- Root of a robot's upper arm; it straddles the shoulder housing and swings 90° each way. Datum: shoulder axis and the housing's middle.
- Housing: 97 mm across, 119 mm wide. It stands on a tower, also 97 mm across, which flares on a 23 mm radius from 21 mm below the axis to 141 mm across at 44 mm below.
- Drive side: output face 61 mm from the middle, with a 22 mm recess, eight M4 threads and a 4 mm dowel on a 46 mm circle. A 22 mm bush, pressed into the fork from outside, centres it in the recess.
- Caps: a 2 mm plastic cap closes each cheek's outside. It is held by three 3 mm pegs and prised off with a screwdriver.
- Far side: a 25 x 37 x 7 mm ball bearing, starting 62.5 mm from the middle.
- Arm tube: 60 mm outside, its end 118 mm from the axis, with a 52 mm socket 21.5 mm deep and eight radial M3 screws 5 mm from its end.
- A finished harness, with a plug that needs a 20 x 10.5 mm way, passes from the drive side into the tube.
- Load: 63 N m steady, 150 N m in an emergency stop.
- Indoors; 300 a year, no tool above €8,000.

The harness must run inside and the arm must stay light, so the fork is a hollow investment casting in A356. The bearing seat, the output face and the spigot are machined.

The cheeks stand about 122 mm apart, which leaves 1 to 2 mm on each side of the housing. The drive cheek passes the torque, so its floor is 6 mm at the output, with 5.5 mm under the screw heads. The far cheek carries no torque, and its floor is 3 mm.

The bridge starts 53 mm from the axis, 4.5 mm clear of the housing, and its edges are cut back for the swing. Its walls are 2.5 mm, but 4.5 mm where the neck stands, as the arm's moment bends that wall.

At 90° the bridge's cut edges stand 1.4 mm from the tower's flare, as two painted castings, each about 0.4 mm out, can use up 0.8 mm. `bridge` is therefore (53, 72); with (53, 68) the gap would be only 0.7 mm.

The neck ends in a spigot of 51.9 mm with a 44 mm bore, bonded into the tube. At its screw holes the section modulus is about 5,600 mm³, so 150 N m gives 27 MPa.

A 20 mm wide window in the drive cheek is sunk to 10.5 mm high for the plug.

The model, in FreeCAD:

```python
"""Shoulder fork."""

import math
import FreeCAD as App
import Part
from FreeCAD import Vector

ROOT_LENGTH = 118  # shoulder axis to the arm tube's end
WALL = 2.5  # of the hollow castings
NECK_WALL = 4.5  # of the shoulder fork's bridge, where the neck stands on it
TUBE_D = 60
SPIGOT_D = 52
SPIGOT_BORE = 44
SPIGOT_LENGTH = 21
TUBE_SCREW_AT = 5
WINDOW_WIDTH, TROUGH_START, TROUGH_FLOOR = 20, 32, 2  # the plugs' way from a fork's cheek into its bridge
CAP_THICK = 2
CAP_SEAM = 0.4
CAP_LEDGE = 1.5
PEG_D = 3
PEG_LENGTH = 5
PEG_INSET = 5
PRY_WIDTH, PRY_DEPTH, PRY_MOUTH, PRY_REACH = 6, 1.5, 1.2, 2  # notches by which a screwdriver gets under a cap or plug
BEARING_FIT = 0.01
TUBE_BOND = 0.1
PIN_FIT, PIN_SLOT = 0.02, 0.6  # a pin clocks in a radial slot this much wider and longer, so that it does not fight the pilot
LEAD_IN = 0.4
CLEAR = {2: 2.4, 2.5: 2.9, 3: 3.4, 4: 4.5, 5: 5.5, 8: 9}
CAP_HEAD = {2: 3.8, 2.5: 4.5, 3: 5.5, 4: 7, 8: 13}  # ISO 4762, as high as the thread is wide
DRILL_POINT = 0.182  # height of a 140 degree point, times the diameter

# The joint drive
OUTPUT_D = 55
RECESS_D = 22
DOWEL_D = 4
OUTPUT_THREAD, OUTPUT_CIRCLE, OUTPUT_NUMBER = 4, 46, 8

# The fork: x runs from the joint toward the bridge, z along the joint, toward the drive
R = 48.5
LENGTH = 89
HALF = 41  # half its height at the far end
GAP = 61  # middle to the inside of a cheek
CHEEK = 16
CORNER = 35  # where the cheeks turn into the bridge
EDGE = 6
BRIDGE = (53, 72)  # its inside: where it lies in the middle, and at the edges
CAP = (37, 52, 32.5, 8)  # radius, length, half its height at the far end, corner radius
FLOOR = 6  # under the drive cheek's cap
IDLER = (25, 37, 7)  # bearing: bore, outside, width
OUTSIDE = GAP + CHEEK
GRIP = FLOOR - 0.5
Z_IDLER = GAP + 1.5
IDLER_SEAT = IDLER[1] - 2 * BEARING_FIT
SKIM = 0.5  # step where the machined inside of a drive cheek ends
IDLER_FLOOR = 3.5  # under an idler cheek's cap; that cheek carries no torque

ORIGIN = Vector(0, 0, 0)
X_AXIS = Vector(1, 0, 0)
Y_AXIS = Vector(0, 1, 0)
Z_AXIS = Vector(0, 0, 1)


def polygon(points):
    return Part.Face(Part.makePolygon([*points, points[0]]))


def outline(*curves):
    return Part.Face(Part.Wire([curve.toShape() for curve in curves]))


def turned(*corners):
    """A round piece about z, from corners (diameter, z) of half its section."""
    return polygon([Vector(d / 2, 0, z) for d, z in corners]).revolve(ORIGIN, Z_AXIS, 360)


def slot_shape(long, d, height):
    x, y = long / 2, d / 2
    face = outline(
        Part.LineSegment(Vector(-x, -y, 0), Vector(x, -y, 0)),
        Part.Arc(Vector(x, -y, 0), Vector(x + y, 0, 0), Vector(x, y, 0)),
        Part.LineSegment(Vector(x, y, 0), Vector(-x, y, 0)),
        Part.Arc(Vector(-x, y, 0), Vector(-x - y, 0, 0), Vector(-x, -y, 0)))
    return face.extrude(Vector(0, 0, height))


def lead_in(d):
    """The chamfer at the mouth of a bore, which lies at z = 0."""
    return turned((0, -LEAD_IN), (d, -LEAD_IN), (d + 2 * LEAD_IN, 0), (0, 0))


def tangent(r, x, y):
    """Where a line from (x, y) touches the upper side of a circle about the origin."""
    angle = math.atan2(y, x) + math.acos(r / math.hypot(x, y))
    return r * math.cos(angle), r * math.sin(angle)


def neck_room(start, length):
    inside, end = TUBE_D - 2 * WALL, length + SPIGOT_LENGTH + 15
    room = turned((0, start), (inside, start), (inside, length - 9), (SPIGOT_BORE, length - 3), (SPIGOT_BORE, end), (0, end))
    return room.rotated(ORIGIN, Y_AXIS, 90)


def spigot_holes(length):  # for the arm tube's screws
    depth = (SPIGOT_D - SPIGOT_BORE) / 2 + 0.1
    hole = Part.makeCylinder(3 / 2, depth + 0.5, Vector(length + TUBE_SCREW_AT, 0, SPIGOT_D / 2 - depth))
    return [hole.rotated(ORIGIN, X_AXIS, k * 45) for k in range(8)]


def fork_block(inset=0):
    r, length, half, outside = R - inset, LENGTH - inset, HALF - inset, OUTSIDE - inset
    x, y = tangent(r, length, half)
    z = -outside
    face = outline(
        Part.Arc(Vector(x, y, z), Vector(-r, 0, z), Vector(x, -y, z)),
        Part.LineSegment(Vector(x, -y, z), Vector(length, -half, z)),
        Part.LineSegment(Vector(length, -half, z), Vector(length, half, z)),
        Part.LineSegment(Vector(length, half, z), Vector(x, y, z)))
    block = face.extrude(Vector(0, 0, 2 * outside))
    corners = [e for e in block.Edges
               if e.CenterOfMass.x > length - 0.1 and abs(e.CenterOfMass.z) > outside - 0.1]
    block = block.makeFillet(CORNER - inset, corners)
    # the rims of both sides, without the lines across the block and those where the sides run into the round
    rims = [e for e in block.Edges
            if e.BoundBox.XLength + e.BoundBox.ZLength > 0.1
            and (e.CenterOfMass.x > x + 1 or abs(e.CenterOfMass.z) > 1)]
    return block.makeFillet(EDGE - inset, rims)


def fork_slot(grow=0):
    """The gap between the cheeks; the bridge's edges are cut back so that they pass the link before it."""
    middle, edges = BRIDGE
    ridge, wide, corner = R - 19, R + 1, edges + (edges - middle) * 0.4
    z = -GAP - SKIM - grow
    face = polygon([Vector(x, y, z) for x, y in (
        (-wide, -wide), (corner, -wide), (middle, -ridge), (middle, ridge), (corner, wide), (-wide, wide))])
    if grow:
        return face.makeOffset2D(grow, 2).extrude(Vector(0, 0, 2 * (GAP + grow)))
    slot = face.extrude(Vector(0, 0, 2 * GAP))
    machined = Part.makeBox(2 * wide, 2 * wide, 2 * SKIM, Vector(OUTPUT_D / 2 + 2 - 2 * wide, -wide, GAP - 2 * SKIM))
    return slot.fuse(machined).removeSplitter()


def cap_block(z, height, grow=0):
    r, length, half, corner = (size + grow for size in CAP)
    end = length - 3
    x, y = tangent(r, end, half)
    face = outline(
        Part.Arc(Vector(x, y, z), Vector(-r, 0, z), Vector(x, -y, z)),
        Part.LineSegment(Vector(x, -y, z), Vector(end, -half, z)),
        Part.Arc(Vector(end, -half, z), Vector(length, 0, z), Vector(end, half, z)),
        Part.LineSegment(Vector(end, half, z), Vector(x, y, z)))
    block = face.extrude(Vector(0, 0, height))
    corners = [e for e in block.Edges if e.BoundBox.ZLength > height / 2 and e.CenterOfMass.x > end - 0.1]
    return block.makeFillet(corner, corners)


def peg_points():
    r, length, half, _ = CAP
    return [(PEG_INSET - r, 0), (length - PEG_INSET - 3.5, half - PEG_INSET - 1), (length - PEG_INSET - 3.5, PEG_INSET + 1 - half)]


def at_pegs(shape, z):
    """Copies of a shape at the pegs. Their x points to the cap's edge."""
    return [shape.transformed(App.Placement(Vector(x, y, z), App.Rotation(Z_AXIS, angle)).toMatrix())
            for (x, y), angle in zip(peg_points(), (180, 45, -45))]


def pry_notches(z, height):
    boxes = at_pegs(Part.makeBox(3 * PEG_INSET, PRY_WIDTH, height, Vector(0, -PRY_WIDTH / 2, 0)), z)
    rim = cap_block(z, height, CAP_SEAM + PRY_MOUTH).cut(cap_block(z, height, -PRY_REACH))
    return [rim.common(box) for box in boxes]


def peg_seat(height):
    """The metal that stands round a peg and under its pry notch."""
    width = PRY_WIDTH + 3
    block = Part.makeBox(7, width, height, Vector(0.5, -width / 2, 0))
    block = block.makeFillet(1.5, [e for e in block.Edges if e.BoundBox.ZLength > height / 2])
    return slot_shape(8, PEG_D + 3.5, height).translated(Vector(4, 0, 0)).fuse(block).removeSplitter()


def cheek_pocket(idler):
    """The room under a cap, with the bore for the centring bush or the idler bearing."""
    floor, ledge = GAP + (IDLER_FLOOR if idler else FLOOR), OUTSIDE - CAP_THICK
    _, outside, width = IDLER
    pocket = cap_block(floor, ledge - floor, -CAP_LEDGE)
    pocket = pocket.cut(at_pegs(peg_seat(ledge - floor), floor))
    pocket = pocket.fuse(cap_block(ledge, CAP_THICK + 1, CAP_SEAM)).removeSplitter()
    pocket = pocket.fuse(pry_notches(ledge - PRY_DEPTH, PRY_DEPTH + CAP_THICK + 1)).removeSplitter()
    if idler:
        boss, throat = Z_IDLER + width, outside - 3
        pocket = pocket.cut(Part.makeCylinder(outside / 2 + 3, boss))
        bore = turned((0, GAP - 1), (throat, GAP - 1), (throat, Z_IDLER), (IDLER_SEAT, Z_IDLER),
                      (IDLER_SEAT, boss - LEAD_IN), (IDLER_SEAT + 2 * LEAD_IN, boss), (0, boss))
        return pocket.fuse(bore).removeSplitter()
    bore = Part.makeCylinder(RECESS_D / 2, FLOOR + 2, Vector(0, 0, GAP - 1))
    pocket = pocket.fuse(bore).removeSplitter()
    return pocket.fuse(lead_in(RECESS_D).translated(Vector(0, 0, floor))).removeSplitter()


def link_holes():
    """The screws and the dowel by which the fork sits on the output; the harness passes between two screws."""
    top, sink = GAP + FLOOR, FLOOR - GRIP
    clear, head = CLEAR[OUTPUT_THREAD], CAP_HEAD[OUTPUT_THREAD] + 0.5
    screw = turned((0, 0.5), (head, 0.5), (head, -sink), (clear, -sink), (clear, -FLOOR - 1), (0, -FLOOR - 1))
    screw.translate(Vector(OUTPUT_CIRCLE / 2, 0, top))
    holes = [screw.rotated(ORIGIN, Z_AXIS, (k + 0.5) * 360 / OUTPUT_NUMBER) for k in range(OUTPUT_NUMBER)]
    dowel = slot_shape(PIN_SLOT, DOWEL_D + PIN_FIT, FLOOR + 1.5)
    return [*holes, dowel.translated(Vector(-OUTPUT_CIRCLE / 2, 0, GAP - 1))]


def peg_holes():
    depth, drill = PEG_LENGTH + 0.5, PEG_D - 0.2
    end = depth + 0.7
    hole = turned((0, 0.5), (PEG_D, 0.5), (PEG_D, -depth), (drill, -depth), (drill, -end), (0, -end - DRILL_POINT * drill))
    holes = [hole.translated(Vector(x, y, OUTSIDE - CAP_THICK)) for x, y in peg_points()]
    return holes + [h.rotated(ORIGIN, X_AXIS, 180) for h in holes]


def bridge_room():
    """The hollow of the bridge, with a window to each cheek's pocket for the harness.."""
    start, low, high = CAP[1] + WALL, GAP + FLOOR, OUTSIDE - CAP_THICK - 1.5
    room = fork_block(WALL).common(
        Part.makeBox(LENGTH - NECK_WALL - start, 2 * R, 2 * OUTSIDE, Vector(start, -R, -OUTSIDE)))
    room = room.cut(fork_slot(WALL))
    height = high - low - 0.2
    for z in (low + 0.2, -high):
        room = room.fuse(Part.makeBox(12, WINDOW_WIDTH, height, Vector(start - 9, -WINDOW_WIDTH / 2, z)))
    # the drive cheek's window is sunk, so that the finished harness passes with its 30 A plug first
    sill = GAP + TROUGH_FLOOR
    trough = polygon([Vector(x, -WINDOW_WIDTH / 2, z) for x, z in (
        (TROUGH_START - FLOOR, low + 1), (TROUGH_START, sill), (start + 3, sill), (start + 3, low + 1))])
    return room.fuse(trough.extrude(Vector(0, WINDOW_WIDTH, 0))).removeSplitter()


def neck():
    """The flared neck, which ends in a spigot that is bonded into the tube with epoxy."""
    flare, r = 7, TUBE_D / 2
    root, foot = LENGTH + flare + 1, LENGTH - 1
    spigot, end = (SPIGOT_D - TUBE_BOND) / 2, ROOT_LENGTH + SPIGOT_LENGTH
    # the flare's arc leaves the neck along x
    turn = math.atan2(flare, root - foot)
    radius = (flare ** 2 + (root - foot) ** 2) / (2 * flare)
    middle = Vector(root - radius * math.sin(turn), r + radius * (1 - math.cos(turn)), 0)
    arc = Part.Arc(Vector(root, r, 0), middle, Vector(foot, r + flare, 0)).toShape()
    sides = Part.makePolygon([Vector(x, y, 0) for x, y in (
        (foot, r + flare), (LENGTH - 5, r + flare), (LENGTH - 5, 0), (end, 0),
        (end, spigot - 0.5), (end - 0.5, spigot), (ROOT_LENGTH, spigot),
        (ROOT_LENGTH, r - 0.4), (ROOT_LENGTH - 0.4, r), (root, r))])
    return Part.Face(Part.Wire([arc, *sides.Edges])).revolve(ORIGIN, X_AXIS, 360)


def shoulder_fork_body():
    body = fork_block().fuse(neck()).removeSplitter()
    body = body.cut(fork_slot())
    body = body.cut(cheek_pocket(False))
    return body.cut(cheek_pocket(True).rotated(ORIGIN, X_AXIS, 180))


def shoulder_fork_room():
    return bridge_room().fuse(neck_room(LENGTH - 8, ROOT_LENGTH)).removeSplitter()


def shoulder_fork_holes():
    return [*link_holes(), *peg_holes(), *spigot_holes(ROOT_LENGTH)]


fork = shoulder_fork_body().cut(shoulder_fork_room())
fork = fork.cut(shoulder_fork_holes())

result = fork.removeSplitter()
Part.show(result)
```
